Three light barriers must know where a lift stands. Design the piece on the moving rack that interrupts them.

Datum: the rack's front face, at the lower of two M3 screws, with the lift at position 0. The second screw is 24 mm higher. Travel runs from -61 to +9 mm, with stops 3 mm beyond.

The barriers are fixed behind the rack. Their slots are 5 mm wide and centred 11.5 mm to the left. They open 24.8 mm behind the face, have their beam at 27.4 and their floor at 33. The beams are at heights -24, -17 and +53. The rail behind the rack reaches 10.5 mm to the left and moves with it. On the rack's front face a carrier begins 30 mm above the datum. The horn of a fixed servo turns just in front of that face, from 10.6 mm to the right onward.

- Top beam: dark from +9 up.
- Middle beam: free at -61, and free again at +9.
- Lowest beam: free from +1 up, dark everywhere below. This one is a safety signal.

Damp, slightly acid air. 50 a year.

The switching points fix the vane. Its upper edge must meet the top beam at +9: 53 - 9 = 44. Its lower edge must leave the lowest beam at +1: -24 - 1 = -25. That makes a vane 69 mm long. At -61 its upper edge is at -17, just freeing the middle beam and still covering the lowest. At +9 its lower edge is at -16, so the middle beam is free again.

One piece of 0.8 mm stainless 304 does this, laser-cut with a single bend. It is opaque, needs no paint and resists the damp air. The cut sets the lengths, so the bend does not affect the switching heights.

A foot 16 mm wide and 34 mm high lies on the rack with two 3.4 mm holes. It ends 1 mm below the carrier and 6.5 mm short of the horn. The leg runs back 0.6 mm beside the rail. The vane is 7 mm deep and reaches 2.7 mm past the beam, which leaves 2.9 mm to the slot's floor and 2.1 mm at each side.

The part in build123d (millimetres):

```python
"""Flag. Its long vane darkens the lowest light barrier wherever the lift stands below +1. The outer corner of its bend stands on the z axis, and the foot's lower edge on z = 0.
The origin lies 11.9 mm to the left of the brief's datum, 0.8 mm in front of it and 5 mm below it; x runs to the right, y back and z up.
The constants count from the product's own zero, where the datum is at y = 152.9 and z = 176."""

from build123d import *

CLEAR = {2: 2.4, 2.5: 2.9, 3: 3.4, 4: 4.5, 5: 5.5}  # clearance holes
BASE_L = 280
BASE_Y = 60
SHEET_T = 1.5
COLUMN_BACK = BASE_Y + BASE_L / 2
WALL_Y = COLUMN_BACK - SHEET_T
BLOCK_DEEP = 25
BLOCK_Y = WALL_Y - BLOCK_DEEP
POST_T = 8
POST_Y = BLOCK_Y - POST_T
RAIL_DEEP = 9
RAIL_Y = POST_Y - 0.6 - RAIL_DEEP
RACK_T = 3
RACK_Y = RAIL_Y - RACK_T
FLAG_SCREW_Z = (176, 200)
FLAG_T, FLAG_X, FLAG_Z, FLAG_H, FLAG_FOOT = 0.8, -11.5, 171, 34, 16
VANE_Y = (176, 183)
VANE_Z = (151, 220)
UP = (0, 0, 1)
FRONT = (0, -1, 0)
REAR = (0, 1, 0)
RIGHT = (1, 0, 0)


def facing(way, x, y, z):
    """A place whose z axis points along way."""
    return Plane((x, y, z), x_dir=REAR if way[0] else RIGHT, z_dir=way).location


def span(x0, y0, x1, y1, radius=0):
    """A rectangle between two corners."""
    with BuildSketch() as area:
        with Locations(((x0 + x1) / 2, (y0 + y1) / 2)):
            Rectangle(abs(x1 - x0), abs(y1 - y0))
        if radius:
            fillet(area.vertices(), radius)
    return area.sketch


def angle_section(a, b, t, r):
    """An angle of sheet with its outer corner at the origin and legs along +x and +y."""
    with BuildSketch() as section:
        Polygon((0, 0), (a, 0), (a, t), (t, t), (t, b), (0, b), align=None)
        fillet(section.vertices().sort_by_distance((t, t, 0))[0], r)
        fillet(section.vertices().sort_by_distance((0, 0, 0))[0], r + t)
    return section.sketch


FLAG_CORNER, FLAG_Y = FLAG_X - FLAG_T / 2, RACK_Y - FLAG_T
VANE = (VANE_Y[0] - FLAG_Y, VANE_Z[0] - FLAG_Z, VANE_Y[1] - FLAG_Y, VANE_Z[1] - FLAG_Z)

with BuildPart() as flag:
    extrude(angle_section(FLAG_FOOT, VANE[0], FLAG_T, FLAG_T), FLAG_H, dir=UP)
    extrude(Plane.YZ * span(*VANE), FLAG_T, dir=RIGHT)
    with Locations(*[facing(FRONT, -FLAG_CORNER, 0, z - FLAG_Z) for z in FLAG_SCREW_Z]):
        Hole(CLEAR[3] / 2, FLAG_T)

result = flag.part
```
